Design the fixed half of a cone mill for putty. Its rotor turns inside it at 2850 rpm.

Heights are from the top face of a setting nut, on which the ring lies. This face runs from 120 to 138 mm diameter. It has 24 ticks from 129 mm outward, which are read at 40 degrees clockwise from a cover screw, seen from above. The rotor is a cone, 66 mm across at -18 and 43 at +8, with 24 grooves. Putty enters at the narrow end at up to 6 bar. The working gap is about 0.37 mm; the nut lowers the ring to close it, but the cones must never touch. The ring slides in a housing bore of 80 mm, whose top face is at -0.4, and has to seal there. A cover presses on it at +10, centred by a 59.9 spigot 1.8 long, with four M6 screws on a 100 circle. It seals on the ring's top face with an O-ring in its own groove, 73.2 to 81.2 mm in diameter. The putty carries sand. 200 a year.

The inner cone is 0.8 mm larger in diameter than the rotor, 66.8 to 43.8 mm, which is 0.37 mm measured square to the surface. Lowered by 0.4 mm, the flange lands on the housing with 0.2 mm of gap left. That is the stop, and it needs no extra part.

24 grooves, cut 2.2 mm deep with a 5 mm ball cutter, lead putty down from the narrow end. They stop 0.8 mm short of the wide end, so everything has to pass the gap.

The flange is 128 mm across and 10 thick. It rests on the nut's inner 4 mm and leaves the nut's outer face free to read. A dot on its rim is the pointer. The spigot is 79.96 mm with an O-ring groove, so it can slide and still seal.

Sand calls for hardness: 420, turned and grooved, hardened, then ground on spigot, flange face and cone.

The part in CadQuery (millimetres):

```python
"""Mill ring. The nut's top face, from which the brief counts heights, lies at z = 123."""

import math
import cadquery as cq

CLEAR = {3: 3.4, 4: 4.5, 5: 5.5, 6: 6.6, 8: 9, 10: 11, 12: 13.5}
MILL_PCD = 100
SERVICE_ANGLE = -30
MILL_SEAT = 105
MILL_RING_TOP = 131
ADJUSTER_Z = (111, 123)
INDEX_DOT = (2, 0.5)
MILL_RING_D = 80
RING_FLANGE_D = 128
RING_FLANGE_TOP = 133
RING_PILOT = 60
MILL_CONE = (66, 43)
MILL_GAP = 0.4
MILL_TEETH, TOOTH_BALL, TOOTH_DEEP, TOOTH_LAND, TOOTH_START = 24, 5, 2.2, 0.8, 7.5  # the grooves feed a short land at the wide end, so everything passes the gap


def o_ring_groove(spigot, z):
    """The groove of a 75 x 3 O-ring in a spigot that enters an 80 mm bore."""
    return [(spigot / 2, z - 2), (75.2 / 2, z - 2), (75.2 / 2, z + 2), (spigot / 2, z + 2)]


def tooth_path(gap):
    """The centre of the ball cutter along one groove of the ring, as (r, z) from the wide end; it enters the ring along the axis."""
    wide = cq.Vector(MILL_CONE[0] / 2 + gap, MILL_SEAT)
    narrow = cq.Vector(MILL_CONE[1] / 2 + gap, MILL_RING_TOP)
    along, r = (narrow - wide).normalized(), TOOTH_BALL / 2
    out = cq.Vector(-along.y, along.x) * (r - TOOTH_DEEP)
    land = wide + along * TOOTH_LAND
    start = land + out - along * ((r + out.x) / along.x)
    return cq.Vector(start.x, MILL_SEAT - r), start, narrow + out + along * 4


def tooth_cutter(gap, bend):
    """The room swept by the ball cutter, with its path rounded by the radius bend."""
    entry, start, end = tooth_path(gap)
    rise, slope = (start - entry).normalized(), (end - start).normalized()
    trim = bend * math.tan(rise.getAngle(slope) / 2)
    before, after = start - rise * trim, start + slope * trim
    path = (
        cq.Workplane("XZ")
        .moveTo(entry.x, entry.y)
        .lineTo(before.x, before.y)
        .tangentArcPoint((after.x, after.y), relative=False)
        .lineTo(end.x, end.y)
        .wire()
    )
    return cq.Workplane("XY", origin=(entry.x, 0, entry.y)).circle(TOOTH_BALL / 2).sweep(path)


RING_O_RING = MILL_SEAT + 7

(wide, narrow), spigot, seat = (d + 2 * MILL_GAP for d in MILL_CONE), MILL_RING_D - 0.04, ADJUSTER_Z[1]
flange_r = RING_FLANGE_D / 2

ring = (
    cq.Workplane("XZ")
    .polyline([
        (wide / 2, MILL_SEAT),
        (spigot / 2 - 0.7, MILL_SEAT),
        (spigot / 2, MILL_SEAT + 0.7),
        *o_ring_groove(spigot, RING_O_RING),
        (spigot / 2, seat),
        (flange_r - 0.5, seat),
        (flange_r, seat + 0.5),
        (flange_r, RING_FLANGE_TOP - 0.5),
        (flange_r - 0.5, RING_FLANGE_TOP),
        (RING_PILOT / 2, RING_FLANGE_TOP),
        (RING_PILOT / 2, MILL_RING_TOP),
        (narrow / 2, MILL_RING_TOP),
    ])
    .close()
    .revolve(360, (0, 0), (0, 1))
)

cutter = tooth_cutter(MILL_GAP, TOOTH_BALL / 2 + 0.2)
for k in range(MILL_TEETH):
    ring = ring.cut(cutter.rotate((0, 0, 0), (0, 0, 1), TOOTH_START + 360 * k / MILL_TEETH))

dot_d, dot_depth = INDEX_DOT
index_dot = (
    cq.Workplane("XZ", origin=(flange_r, 0, seat + 2.5))
    .polyline([(0, 0), (0, dot_d / 2), (-dot_depth, dot_d / 2), (-dot_depth - 0.3 * dot_d, 0)])
    .close()
    .revolve(360, (0, 0), (1, 0))
    .rotate((0, 0, 0), (0, 0, 1), SERVICE_ANGLE)
)
ring = ring.cut(index_dot)

ring_screws = (
    cq.Workplane("XY", origin=(0, 0, seat))
    .polarArray(MILL_PCD / 2, 10, 360, 4)
    .circle(CLEAR[6] / 2)
    .extrude(RING_FLANGE_TOP - seat)
)
ring = ring.cut(ring_screws)

result = ring
```
